In a rotary evaporator a hollow hub turns the glass tube that carries the flask. Datum: midway between its two bearings, on the axis; positive toward the flask.
- Ball bearings, 35 × 55 × 10 mm, from 20 to 30 mm on either side. Their inner rings, 42 mm outside, must sit tight.
- Belt pulley: 35 mm bore, from 36.8 to 54.4 mm; drives with 0.59 N m through its own M4 set screw, which bears on the hub at 50.8 mm.
- Hand wheel: 35 mm bore with two flats 32.4 mm apart, from 63 to 66 mm.
- Glass tube: 22 mm, passes right through.
- Slit collet round the tube: 27 mm outside, from 20 to 81 mm. Its rear end is a cone at 15° to the axis, 24.4 mm across at the tip, and closes when pushed into a matching cone.
- Lock ring: M32 × 1.5 inside, from 67 to 79 mm; pushes the collet back.
- Flask load 10 N at 257 mm; up to 300 rpm.
- Solvent may drip into the bore.
- 3,000 a year.

Everything here is round and has to run true on one axis, so the hub is turned; only the two wheel flats are milled. Stainless steel stands the solvent that drips in.

The outside follows the bearings. Seats of 35.01 mm hold the inner rings tight. A 40 mm shoulder between them sets their distance and stays within the 42 mm rings. The front seat runs on at the same diameter to carry pulley and wheel.

Inside, a 27.2 mm bore lets the collet slide. It ends in a 15° cone that closes the collet on the glass. Behind that a 24 mm throat leaves the tube 1 mm all round.

The M32 thread ends at 78 mm, 1 mm short of the lock ring's inner end, so the ring presses the collet and not the hub. The thread's relief is the weakest place, with a 1.3 mm wall. The flask bends it with 10 N × 191 mm / 795 mm³ = 2.4 MPa.

The part in CadQuery (millimetres):

```python
"""Hub."""

from math import radians, tan
import cadquery as cq

BEARING_BORE = 35
BEARING_W = 10
BEARING_Z = (-30, 20)
HUB_END, HUB_BORE, HUB_THROAT, HUB_FLATS, BEARING_FIT = 78, 27.2, 24, 32.4, 0.01  # hub, with k5 seats
COLLET_Z = 20
COLLET_TIP = 24.4
COLLET_ANGLE = 15
HAND_Z = 63
HAND_SEAT = 66
LOCK_THREAD = 32


def collet_cone(r):
    """The point at radius r of the cone that closes one end of the collet."""
    return r, COLLET_Z + (r - COLLET_TIP / 2) / tan(radians(COLLET_ANGLE))


HUB_LEFT, HUB_THREAD, HUB_R, SEAT_R = BEARING_Z[0] - 2, HAND_SEAT + 3, BEARING_BORE / 2, (BEARING_BORE + BEARING_FIT) / 2
HUB_OUTSIDE = [(HUB_R - 0.6, HUB_LEFT), (SEAT_R, HUB_LEFT + 0.6), (SEAT_R, BEARING_Z[0] + BEARING_W), (20, BEARING_Z[0] + BEARING_W), (20, BEARING_Z[1]), (SEAT_R, BEARING_Z[1]),
               (SEAT_R, HAND_SEAT - 0.5), (HUB_R - 0.3, HAND_SEAT), (LOCK_THREAD / 2 - 1.1, HAND_SEAT), (LOCK_THREAD / 2 - 1.1, HUB_THREAD), (LOCK_THREAD / 2, HUB_THREAD),
               (LOCK_THREAD / 2, HUB_END - 1.1), (LOCK_THREAD / 2 - 1.1, HUB_END)]
HUB_INSIDE = [(HUB_BORE / 2 + 0.5, HUB_END), (HUB_BORE / 2, HUB_END - 1.2), collet_cone(HUB_BORE / 2), collet_cone(HUB_THROAT / 2), (HUB_THROAT / 2, HUB_LEFT)]

hub_flats = (
    cq.Workplane("XY", origin=(0, 0, HAND_Z))
    .pushPoints([(way * (HUB_FLATS + 2.5) / 2, 0) for way in (1, -1)])
    .rect(2.5, 15)
    .extrude(HAND_SEAT - HAND_Z)
)

result = (
    cq.Workplane("XZ")
    .polyline(HUB_OUTSIDE + HUB_INSIDE)
    .close()
    .revolve(360, (0, 0, 0), (0, 1, 0))
    .cut(hub_flats)
)
```
